- Keeps two batteries in place on the floor of a robot's battery bay and anchors their hold-down rods.
- Datum: middle of the bay floor, x across, y along. The bay is 520 mm wide and 328 long between bulkheads.
- Batteries: 172 (x) × 300 (y) × 180 mm high, 26.5 kg each, centred at x = ±94. Their upright edges are rounded to 10 mm, and a 4 mm bevel runs round the foot. They stand on the floor and are lifted out upward.
- Two M6 rods rise at (0, ±70) to bars over the batteries.
- Two 50 mm cable tubes run along y, centred at x = ±226 and 40 mm above the floor.
- Drain valves at (±222, 0) must get any water from under the batteries.
- Loads: 90 N sideways per battery on a 20° slope; 0.5 kN upward per rod in jolts.
- Wet, with possible acid mist. 10 a year.

The tray only has to stop sliding and hold two threads, so a flat frame is enough. I laser-cut it from 10 mm 5052 plate, which welds well to an aluminium floor, and tap it. It is painted after welding.

Two openings of 173.6 × 301.6 mm leave 0.8 mm round each battery, so it drops in by hand but can't shift far. Between them remains a web of 14.4 mm. The rods stand in it, with 4.2 mm of metal on each side of the M6 thread; the plate's thickness gives the thread its length. Held at its ends alone, the web would yield in a jolt: 0.5 kN × 81 mm on the 140 mm³ left beside a thread is 290 MPa, and 5052-H32 yields at about 190. So the web must be welded to the floor too, with 3 mm fillets 30 mm long on both its sides, starting 10 mm before and behind each rod. They lie under the batteries' bevels. The outer rims get the same fillets on their outside.

The outside is 400 × 324 mm. That ends 1 mm short of the cable tubes' inner edges in plan, and leaves 2 mm to each bulkhead.

A closed frame would trap water round the batteries. A 10 mm gap through each outer rim, at y = 0, lets it run straight to the drain valve.

CAD program (FreeCAD, mm):

```python
"""Battery tray."""

import FreeCAD as App
import Part
from FreeCAD import Vector

SIDES = (-1, 1)  # left, right

BAY_HALF = 164
LIMBER_W = 10
BATTERY = (172, 300, 180)
BATTERY_X = 94
TRAY_T = 10
BATTERY_PLAY = 0.8
BATTERY_RODS = [(0, -70), (0, 70)]
BATTERY_ROD_M = 6


def block(x0, x1, y0, y1, z0, z1, r=0):
    """A box with its upright edges rounded."""
    box = Part.makeBox(x1 - x0, y1 - y0, z1 - z0, Vector(x0, y0, z0))
    if r:
        upright = [e for e in box.Edges if e.BoundBox.ZLength > (z1 - z0) / 2]
        box = box.makeFillet(r, upright)
    return box


def make_battery_tray():
    x, y = BATTERY[0] / 2 + BATTERY_PLAY, BATTERY[1] / 2 + BATTERY_PLAY
    tray = block(-200, 200, 2 - BAY_HALF, BAY_HALF - 2, 0, TRAY_T, 10)
    for side in SIDES:
        pocket = block(-x, x, -y, y, 0, TRAY_T, 8)
        tray = tray.cut(pocket.translated(Vector(side * BATTERY_X, 0, 0)))
        limber = block(-x, x, -LIMBER_W / 2, LIMBER_W / 2, 0, TRAY_T)  # lets water out to the drain
        tray = tray.cut(limber.translated(Vector(side * 2 * BATTERY_X, 0, 0)))
    # Tapped holes through the tray
    for px, py in BATTERY_RODS:
        tray = tray.cut(Part.makeCylinder(BATTERY_ROD_M / 2, TRAY_T, Vector(px, py, 0)))
    return tray


result = make_battery_tray()
Part.show(result)
```
